A drone lands on two skids made of 10 mm carbon tube. Soft sleeves on the tubes, three to a skid, are what touches the ground.
- The middle sleeve fits between two tees whose facing ends are 96 mm apart. The outer two have more room, but all six are to be the same part.
- The tees have a radius of 6.9 mm round the skid's axis and must stay off the ground.
- A hard landing puts 490 N on six sleeves, about 82 N each if the ground is even.
- The tip of a folded arm rests on the middle sleeve.
- They must not slide or turn in use, yet a user should be able to replace one by hand.
- Mud, wet grass and sun; 6,000 a year.

The sleeve has to be softer than anything else on the skid and thicker than the tees. At 19 mm outside diameter its radius is 9.5 mm, so the tees keep 2.6 mm off the ground until the foam is squeezed. How far it gives under 82 N has to be tried.

It is 96 mm long and so fills the space between the tees, which keeps the middle one in place. The outer ones hold by grip alone: the bore is 9 mm on a 10 mm tube, and the foam's stretch holds it without glue and lets a hand work it off. To change the middle one, the skid and a tee have to come off first, which takes tools.

Foaming in a closed two-part mould round a core rod gives the bore and the outside in one step. The outer edges are rounded by 1.2 mm so that they don't catch and tear. Four shallow grooves, 4 mm wide and 1.3 mm deep, run round it.

The part in OpenSCAD (millimetres):

```openscad
// Foam sleeve.

$fn = 96;

SKID_D = 10;
FOAM_D = 19;
FOAM_LONG = 96;
FOAM_GROOVES = 4;
FOAM_PITCH = 20;
FOAM_GROOVE = [4, 1.3];
FOAM_STRETCH = 1;
FOAM_ROUND = 1.2;

wide = FOAM_GROOVE[0];
deep = FOAM_GROOVE[1];
groove_r = (pow(wide, 2) / 4 + pow(deep, 2)) / (2 * deep);

module wall() {
    bore_r = (SKID_D - FOAM_STRETCH) / 2;
    hull() {
        translate([bore_r, -FOAM_LONG / 2])
            square([FOAM_D / 2 - FOAM_ROUND - bore_r, FOAM_LONG]);
        for (side = [-1, 1])
            translate([FOAM_D / 2 - FOAM_ROUND, side * (FOAM_LONG / 2 - FOAM_ROUND)])
                circle(FOAM_ROUND);
    }
}

module section() {
    difference() {
        wall();
        for (i = [0 : FOAM_GROOVES - 1])
            translate([FOAM_D / 2 - deep + groove_r, (i - (FOAM_GROOVES - 1) / 2) * FOAM_PITCH])
                circle(groove_r);
    }
}

rotate_extrude()
    section();
```
